An instrument stands on a cabinet with its feet hooked into keyholes, and comes free if it slides 13 mm sideways. This part ties the two together at the back so that it can't. Take the lower left thread as datum. The cabinet offers two M4 threads, at 0 and 30 mm across. The instrument offers two more M4 threads directly above them, 73 mm higher, which may be 1 mm out of place in any direction. All four seats lie in one upright plane, and the screws have 9.4 mm flanged heads. A sideways push of up to 160 N may reach the part. It is removed for service with a hex key, in a room where surfaces are wiped with disinfectant. Make 200 a year.

All four seats share a plane, so a flat plate does the job and needs no bend. It is laser cut from 2 mm stainless 304 and tumbled; wiping and repeated removal would wear a coating.

The lower holes are 4.5 mm and locate the plate. The upper ones are 6.6 mm, which gives an M4 screw 1.3 mm each way for the stacking error, and the 9.4 mm heads still cover them. If the screws slip from one end of their play to the other and the plate tilts with them, the instrument moves about 5 mm, far short of the 13 mm that would free it.

The plate is 48 mm wide and 91 mm high, which leaves 9 mm from each hole's centre to the edges. A 160 N push at the upper pair bends it in its own plane with 11.7 N m at the lower pair. Across those holes that is about 20 N/mm², so thickness is a matter of handling.

The model, in FreeCAD:

```python
"""Lock plate. Screwed on, it keeps the instrument's feet from sliding out of their keyholes.

z is up, and the plate's seats lie on y = 0. Seen from behind, the lower left thread is at x = 165, z = 405, and x runs to the left.
"""

import FreeCAD as App
import Part
from FreeCAD import Vector

CLEAR = {3: 3.4, 4: 4.5, 5: 5.5, 6: 6.6, 10: 11.0}  # clearance holes, ISO 273
FLUIDICS_H = 424
FOOT_H = 32
LOCK_X, LOCK_Z, LOCK_PLATE = (135, 165), (405, 22), (48, 2)  # the threads' places across; the lower pair's height over the cabinet's underside, and the upper pair's over the instrument's, feet not counted; the plate's width and thickness
AFT = Vector(0, 1, 0)


def holes(d, points, start, end):
    return [Part.makeCylinder(d / 2, end - start, Vector(x, start, z), AFT) for x, z in points]


RAIL_LOCK_SCREWS = [(x, LOCK_Z[0]) for x in LOCK_X]

(width, t), low, high = LOCK_PLATE, LOCK_Z[0], FLUIDICS_H + FOOT_H + LOCK_Z[1]
plate = Part.makeBox(width, t, high - low + 18, Vector(sum(LOCK_X) / 2 - width / 2, 0, low - 9))
plate = plate.makeFillet(4, [e for e in plate.Edges if e.BoundBox.YLength > t / 2])
plate = plate.cut(holes(CLEAR[4], RAIL_LOCK_SCREWS, 0, t))
plate = plate.cut(holes(CLEAR[6], [(x, high) for x in LOCK_X], 0, t))

result = plate
Part.show(result)
```
